Pilots tilt the camera of a small quadcopter by hand, and this seat carries it. Take the lower back edge of a 22 mm wide notch in the upper deck as datum, x forward, z up. The seat rocks on that edge, pulled back by a 4 N rubber band. Both decks are 1.5 mm thick, and the battery's top lies at z -14. The lower deck's top is at z -11; its slot has hollows 9.0 mm across, of 1.25 mm radius, at x 0.2, 2.3 and 4.4, for 0, 10 and 20 degrees, with 8.6 mm between the teeth. Posts 4 mm across flats stand at x 4.25, y ±14.25. The camera's rear board is 21 x 13 x 0.8 mm, its lower edge at z -9.1 and its back at x 2.0 when level, stuck on with 0.5 mm tape. The seat must not lift, drop or fall forward. 5,000 a year, indoors.

Clicking past teeth many times needs an elastic material, so the seat is TPU of about 95 Shore A. It is injection moulded and parted across its middle.

The tongue's ball ends measure 9.1 mm across. They sit in the 9.0 mm hollows with a slight squeeze and give 0.25 mm a side to pass the teeth, so nothing has to be lifted. Being round, they keep their fit as the tongue leans.

A hook reaches 2.5 mm back under the upper deck, and its corner is the line on which the seat rocks. The sole stands 0.1 mm above the lower deck when level. Between them the seat can't lift, and even at 20 degrees it can't drop by more than about 0.4 mm. Ears reach out to y ±15 behind the posts, so it can't fall forward.

The back face is relieved by 0.55 mm over the deck's thickness, which is what 20 degrees needs. In front, a lip 1.2 mm high holds the board's lower edge in a 1.3 mm groove, as wide as board and tape are thick. The tape itself runs 11 mm down from the seat's top and ends 0.6 mm above the lip.

CAD program (OpenSCAD, mm):

```openscad
// Camera seat. It carries the camera and rocks with it. The band pulls the corner of its hook on to the notch's lower edge, and its ears lie behind the front posts;
// hook and sole stand between the two plates, so it can't lift or drop. The tongue's ball ends click along the rack without any lifting.

$fn = 96;
eps = 0.01;

PLATE = 1.5;
POST_PITCH = 28.5;
CAMERA_TILT_MAX = 20;
SEAT_W = 19;
SEAT_T = 1.5;
SEAT_TOP = 3.7;
SEAT_HOOK = [2.5, 1.4];
SEAT_LIP = [1, 1.2];
SEAT_SOLE = -10.9;
SEAT_EAR = [[SEAT_W / 2, 2], [POST_PITCH / 2 + 0.7, 0.3]];  // root and tip: distance from the middle, reach behind the edge
TONGUE_AT = [0.2, -12.3];
TONGUE_R = 1.2;
TONGUE_W = 9.1;
CAMERA_PAD_T = 0.5;
BOARD_H = 13;
BOARD_T = 0.8;
BOARD_TOP = 3.9;
VTX_X = SEAT_T + CAMERA_PAD_T;

slope = tan(CAMERA_TILT_MAX);
relief = PLATE * slope;
ledge = BOARD_TOP - BOARD_H;
lip = VTX_X + BOARD_T;
nose = lip + SEAT_LIP[0];
heel = TONGUE_AT[0] - TONGUE_R;

function unit(v) = v / norm(v);

// Points of the arc with radius r that rounds corner p between its neighbours a and b.
function arc(a, p, b, r) =
    let (
        u = unit(a - p),
        v = unit(b - p),
        half = acos(u * v) / 2,
        centre = p + unit(u + v) * r / sin(half),
        from = p + u * r / tan(half) - centre,
        start = atan2(from[1], from[0]),
        sweep = sign(cross(-u, v)) * (180 - 2 * half),
        steps = ceil($fn * abs(sweep) / 360)
    )
    [for (i = [0:steps]) centre + r * [cos(start + sweep * i / steps), sin(start + sweep * i / steps)]];

// A face through corners [x, y, radius].
module rounded(corners) {
    n = len(corners);
    xy = [for (c = corners) [c[0], c[1]]];
    polygon([
        for (i = [0:n - 1])
            each corners[i][2] == 0
                ? [xy[i]]
                : arc(xy[(i + n - 1) % n], xy[i], xy[(i + 1) % n], corners[i][2])
    ]);
}

module body() {
    rotate([90, 0, 0])
        linear_extrude(SEAT_W, center = true)
            rounded([
                [0, 0, 0], [relief, PLATE, 0], [relief, SEAT_TOP, 0.4], [SEAT_T, SEAT_TOP, 0], [SEAT_T, ledge, 0],
                [lip, ledge, 0], [lip, ledge + SEAT_LIP[1], 0.3], [nose, ledge + SEAT_LIP[1], 0.3], [nose, SEAT_SOLE, 0.5],
                [heel, SEAT_SOLE, 0], [heel, ledge, 1], [0, ledge + SEAT_T, 1], [0, -SEAT_HOOK[1], 0.5],
                [-SEAT_HOOK[0], -SEAT_HOOK[1], 0.5], [-SEAT_HOOK[0], 0, 0.5]
            ]);
}

// Both ears in one bar through the hook: its section, tapered in plan.
module ears() {
    root = SEAT_EAR[0];
    tip = SEAT_EAR[1];
    intersection() {
        rotate([90, 0, 0])
            linear_extrude(2 * (tip[0] + eps), center = true)
                polygon([
                    [-root[1], 0], [-root[1], -SEAT_HOOK[1]], [SEAT_T, -SEAT_HOOK[1]],
                    [SEAT_T, -SEAT_T * slope], [0, 0]
                ]);
        translate([0, 0, -SEAT_HOOK[1] - eps])
            linear_extrude(SEAT_HOOK[1] + 2 * eps)
                polygon([
                    [-root[1], -root[0]], [-tip[1], -tip[0]], [SEAT_T + eps, -tip[0]],
                    [SEAT_T + eps, tip[0]], [-tip[1], tip[0]], [-root[1], root[0]]
                ]);
    }
}

module tongue() {
    straight = TONGUE_W - 2 * TONGUE_R;
    translate([heel, -straight / 2, TONGUE_AT[1]])
        cube([2 * TONGUE_R, straight, SEAT_SOLE - TONGUE_AT[1] + eps]);
    translate([TONGUE_AT[0], 0, TONGUE_AT[1]])
        rotate([90, 0, 0])
            rotate_extrude()
                intersection() {
                    hull()
                        for (y = [-straight / 2, straight / 2])
                            translate([0, y]) circle(TONGUE_R);
                    translate([0, -TONGUE_W])
                        square([2 * TONGUE_R, 2 * TONGUE_W]);
                }
}

union() {
    body();
    ears();
    tongue();
}
```
